Before a shear cuts, two spring-loaded rods pull a hold-down plate up to 5.5 mm down onto the sheet; this part joins one rod to one end of that plate. Taking the rod's axis at the height of its 8 x 36 mm cross pin as datum, the rod is 20 mm thick, the plate's front face lies 21 mm behind, its end 23 mm inboard, and its M10 threads 61 and 91 mm inboard at pin height; a collar 12 mm high lengthens the rod's seat underneath. With the plate raised, a fixed lug is 45 mm above the datum and a fence 51 mm below; the side plate is 20 mm outboard, and the hood's cut-out ends 107 mm inboard. The spring pulls down with at most 48 N/mm x 37 mm = 1.78 kN, and 120 pieces a year cover both ends.

The rod stands beyond the plate's end and in front of its face, so the block is a short bracket that reaches out to it: 124 x 48 x 50 mm, milled from S355 and painted.

Strength doesn't set these sizes. At the outer screw hole the spring bends the block with 1,780 N x 61 mm = 109 Nm, which is about 6 N/mm². The height of 50 mm gives the rod a long reamed seat, so that it stays upright, and still leaves 20 mm to the lug above and about the same to the fence when the plate is down.

The pin hole is blind, 38 mm deep from the outer face: the 36 mm pin goes in fully and can't drift out inboard. Both screw heads are counterbored into the front.

All cross holes lie at mid-height, so the same block, turned over, fits the other end of the plate.

The part in FreeCAD (millimetres):

```python
"""Hold down block."""

import FreeCAD as App
import Part
from FreeCAD import Vector

NX = Vector(-1, 0, 0)
PY = Vector(0, 1, 0)
PZ = Vector(0, 0, 1)
CLEAR = {3: 3.4, 4: 4.5, 5: 5.5, 6: 6.6, 8: 9, 10: 11, 12: 13.5}
HEAD = {4: 7, 5: 8.5, 6: 10, 8: 13, 10: 16, 12: 18}
COUNTERBORE = {m: m + 1 for m in HEAD}  # depth
HOLD_Y = -54
PULL_X = 1700
PULL_Y = -75
PULL_D = 20
ARM_BLOCK_Y = -102
ARM_BLOCK_H = 50
ARM_BLOCK_HOLES = (1609, 1639)


def drill(shape, d, depth, places, way=PZ):
    for place in places:
        shape = shape.cut(Part.makeCylinder(d / 2, depth, place, way))
    return shape


def counterbore(shape, m, depth, places, way):
    """Clearance holes for ISO 4762 screws, whose heads lie 1 below the face."""
    shape = drill(shape, CLEAR[m], depth, places, way)
    return drill(shape, HEAD[m] + 1.5, COUNTERBORE[m], places, way)


front, back = ARM_BLOCK_Y - PULL_Y, HOLD_Y - PULL_Y
inner, outer = -105, 19
p = Part.makeBox(outer - inner, back - front, ARM_BLOCK_H, Vector(inner, front, -ARM_BLOCK_H / 2))
corner = Vector(outer, front, 0)
p = p.makeFillet(3, [e for e in p.Edges if e.CenterOfMass.distanceToPoint(corner) < 0.01])
p = drill(p, PULL_D, ARM_BLOCK_H, [Vector(0, 0, -ARM_BLOCK_H / 2)])
p = drill(p, 8, 2 * outer, [Vector(outer, 0, 0)], NX)
p = counterbore(p, 10, back - front, [Vector(x - PULL_X, front, 0) for x in ARM_BLOCK_HOLES], PY)

result = p
Part.show(result)
```
